A freezer tower holds 14 cardboard boxes, one above the other. This part carries one box and guides it in from the front. We need 19,500 a year.

Datum: centre of the tower, y to the rear, z = 0 at the part's underside.
- Box: 133 mm square, 0.5 kg. Its lid rim is 10 mm above the box's bottom and can rise to 14 mm. The box must stop with its back at y = 69.0.
- Four corner uprights: inner faces at x = ±69.8 and, at the rear, y = 69.8. They cover the outer 16 mm at the rear corners and y = -70.6 to -48.6 at the front. The rear ones have a 1.2 mm inside corner radius. Joints are centred at z = 9.5.
- A 3 mm upright rod at x = 0, y = -67.5 passes through freely and is held against 15 N forward.
- Front limit y = -70.6.
- Service to -196 °C; liquid nitrogen must run off. Every gram counts 13 times.

The part needs a floor, three guides and something to join to the uprights. One tray in 0.8 mm 5052-H32 does all of it, and 19,500 a year pays for a progressive die.

The side and rear flanges are 15 mm high. That is 14.2 mm above the floor, just over the lid rim's highest point, so no lid rides up. They leave 138 mm for the box, 2.5 mm a side, and the rear one stops it at y = 69.0. A joint at z = 9.5 is 8.7 mm above the floor, enough for a 16 mm spot-welding electrode.

The rear corners are notched 3 mm. This frees the two bends from each other and clears the uprights' inside radius.

The rod's slot is 6 × 3.8 mm: 1.5 mm of play a side across, for alignment, but only 0.4 mm fore and aft. The web in front is 1.2 mm, 1.5 times the thickness, which the punch needs. A 70 mm hole in the middle drains the floor and saves 8 g.

The part in FreeCAD (millimetres):

```python
"""Shelf."""

import FreeCAD as App
import Part
from FreeCAD import Vector

SIDE = 141.2  # outside of the tower, both ways
T, BEND_R = 0.8, 1.2  # sheet, and inside radius of its bends
FLANGE = 15  # high enough that the welding electrode has room and no lid rides over it
RELIEF = 1  # the corner notch reaches so far past both bends
CORNER_R = 1.5  # of all blanks
DRAIN_D = 70  # in the middle of each shelf, to save weight and let nitrogen run off
HALF = SIDE / 2
TRAY_HALF = HALF - T  # over the side and rear flanges
HOLE_L, HOLE_W, HOLE_WEB = 6, 3.8, 1.2  # oblong along the front edge, clear of the boxes
ROD_Y = -HALF + HOLE_WEB + HOLE_W / 2
EPS = 1e-5


def block(inset, radius):
    """Box inside the tray's outline, flush at the front and top, with its other bottom edges rounded."""
    half = TRAY_HALF - inset
    box = Part.makeBox(2 * half, HALF + half, FLANGE - inset, Vector(-half, -HALF, inset))
    folds = [e for e in box.Edges
             if abs(e.CenterOfMass.z - inset) < EPS and e.CenterOfMass.y > -HALF + EPS]
    return box.makeFillet(radius, folds)


def slot(x, y):
    """Oblong cutter along x, as high as the flanges."""
    r = HOLE_W / 2
    c = HOLE_L / 2 - r
    a, b = Vector(x - c, y - r, 0), Vector(x + c, y - r, 0)
    d, e = Vector(x + c, y + r, 0), Vector(x - c, y + r, 0)
    wire = Part.Wire([
        Part.LineSegment(a, b).toShape(),
        Part.Arc(b, Vector(x + c + r, y, 0), d).toShape(),
        Part.LineSegment(d, e).toShape(),
        Part.Arc(e, Vector(x - c - r, y, 0), a).toShape(),
    ])
    return Part.Face(wire).extrude(Vector(0, 0, FLANGE))


def tray(thickness, radius, holes_x):
    """Open at the front, with flanges on the other sides, and rod holes along the front edge."""
    notch = thickness + radius + RELIEF
    part = block(0, thickness + radius).cut(block(thickness, radius))
    for x in (-TRAY_HALF, TRAY_HALF):
        corner = Part.makeBox(2 * notch, 2 * notch, FLANGE, Vector(x - notch, TRAY_HALF - notch, 0))
        upright = [e for e in corner.Edges if abs(e.CenterOfMass.z - FLANGE / 2) < EPS]
        part = part.cut(corner.makeFillet(RELIEF, upright))
    for x in holes_x:
        part = part.cut(slot(x, ROD_Y))
    # the short top edges at the ends of the flanges
    ends = [e for e in part.Edges
            if abs(e.CenterOfMass.z - FLANGE) < EPS and abs(e.Length - thickness) < EPS]
    return part.makeFillet(CORNER_R, ends)


result = tray(T, BEND_R, [0]).cut(Part.makeCylinder(DRAIN_D / 2, FLANGE))
Part.show(result)
```
